- Keeps a toothed belt from wandering off its pulley; one sits at each side.
- Pulley: 49.7 over the teeth, with a 30.01 mm journal beside them. The belt's back runs at 52.7 mm diameter.
- Between the pulley's toothed end and the ball bearing there is 1.5 mm, which this part fills. The bearing is pressed on afterwards and clamps it.
- Bearing: the turning inner ring is 38.2 across; everything outside that stands still.
- The finished pulley unit slides through a 55 mm bore.
- Load: light side rubbing from the belt at up to 1,125 rpm.
- Needed: 800 a year.

Two diameters bound the rim: it must reach past the belt's back at 52.7 and still pass a 55 mm bore. I take 54.6, which leaves 0.2 mm all round. The small bevel at the edge starts just beyond the belt's back, so the belt meets an upright face over its whole thickness and can't climb.

The rim is 1 mm thick. A hub, 0.5 high and 37 across, touches only the bearing's inner ring and holds the rim clear of the parts that stand still.

The bore is 30.1, an easy slide over the journal. No fastening is needed, since the bearing pinches the ring against the pulley. A chamfer on the belt's side clears the corner at the journal's root.

It is turned from free-cutting steel bar and parted off, then tumbled and zinc plated.

The part in build123d (millimetres):

```python
"""Pulley flange. The belt's side lies at z = 0; the hub bears on the bearing's inner ring."""

from build123d import *

LEAD_IN = 0.4
FLANGE_D = 54.6  # its upright face reaches past the belt's back, and it passes the bearing seat
FLANGE_T = 1
FLANGE_BORE = 30.1
FLANGE_HUB_D = 37
FLANGE_HUB_H = 0.5
FLANGE_BEVEL = (0.9, 0.3)  # radial, axial

bore, rim, hub = FLANGE_BORE / 2, FLANGE_D / 2, FLANGE_HUB_D / 2
with BuildPart() as flange:
    with BuildSketch(Plane.XZ):
        Polygon((bore + LEAD_IN, 0), (rim - FLANGE_BEVEL[0], 0), (rim, FLANGE_BEVEL[1]), (rim, FLANGE_T), (hub, FLANGE_T), (hub, FLANGE_T + FLANGE_HUB_H),
                (bore, FLANGE_T + FLANGE_HUB_H), (bore, LEAD_IN), align=None)
    revolve(axis=Axis.Z)

result = flange.part
```
